A toy robot's head clicks onto a 7 mm ball and is turned, tilted 11° and nodded 14° by hand; this part carries that ball above the chest. Measured down from the ball's centre, the head's underside is at 4.5 mm, the chest's top at 5.6 mm, the floor of a dish in it, which gives the tilting head room, at 6.6 mm, and the floor of a pocket in the chest, 9.3 mm across and 15.3 mm front to back, at 10.6 mm; a notch in front of the pocket has its floor at 7.1 mm. The head's two jaws stand 4.6 mm apart before the ball spreads them, and grooves in them leave the stem 7.4 mm at the head's underside; the head's weight asks about 1 N mm, it is pulled off by hand now and then, and 60 parts are needed a year for indoor use.

The ball is a running surface, so it should print round. I make the part in solid PETG, standing on its base with the ball on top.

The base is 9 × 15 × 3.5 mm, which leaves 0.15 mm a side for glue in the pocket. Its top is level with the notch's floor, and its lower edges have a 0.4 mm chamfer to lead it in. The oblong base also keeps the stud from turning when the head is turned.

The stem is 4.2 mm thick just under the ball, less than the 4.6 mm between the free jaws, and widens to 5.2 mm at the level of the chest's top. Below that it flares at 45° to 8.2 mm where it meets the base. A pull on the head loads the layers in tension, and the flare spreads that pull into the base.

The model, in FreeCAD:

```python
"""Neck stud."""

import FreeCAD as App
import Part
from FreeCAD import Vector

LEAD = 0.4  # chamfer on the base's lower edges
NECK_RISE = 5.6  # top of the chest to neck ball
NECK_BALL = 7
NECK_STEM = (4.2, 5.2)  # the stem's diameter at the ball and at the chest
NECK_BASE = (9, 15, 3.5)  # the base's width, length and height
NECK_RECESS = 1.5

floor, (top, foot) = -NECK_RISE - NECK_RECESS, (d / 2 for d in NECK_STEM)
width, length, height = NECK_BASE
bottom = floor - height

base = Part.makeBox(width, length, height, Vector(-width / 2, -length / 2, bottom))
base = base.makeChamfer(LEAD, [e for e in base.Edges if abs(e.CenterOfMass.z - bottom) < 1e-4])

flare = Part.makeCone(foot + NECK_RECESS, foot, NECK_RECESS, Vector(0, 0, floor))
stem = Part.makeCone(foot, top, NECK_RISE - NECK_BALL / 2, Vector(0, 0, -NECK_RISE))
neck = Part.makeCylinder(top, NECK_BALL / 2, Vector(0, 0, -NECK_BALL / 2))
ball = Part.makeSphere(NECK_BALL / 2)

result = base.multiFuse([flare, stem, neck, ball]).removeSplitter()
Part.show(result)
```
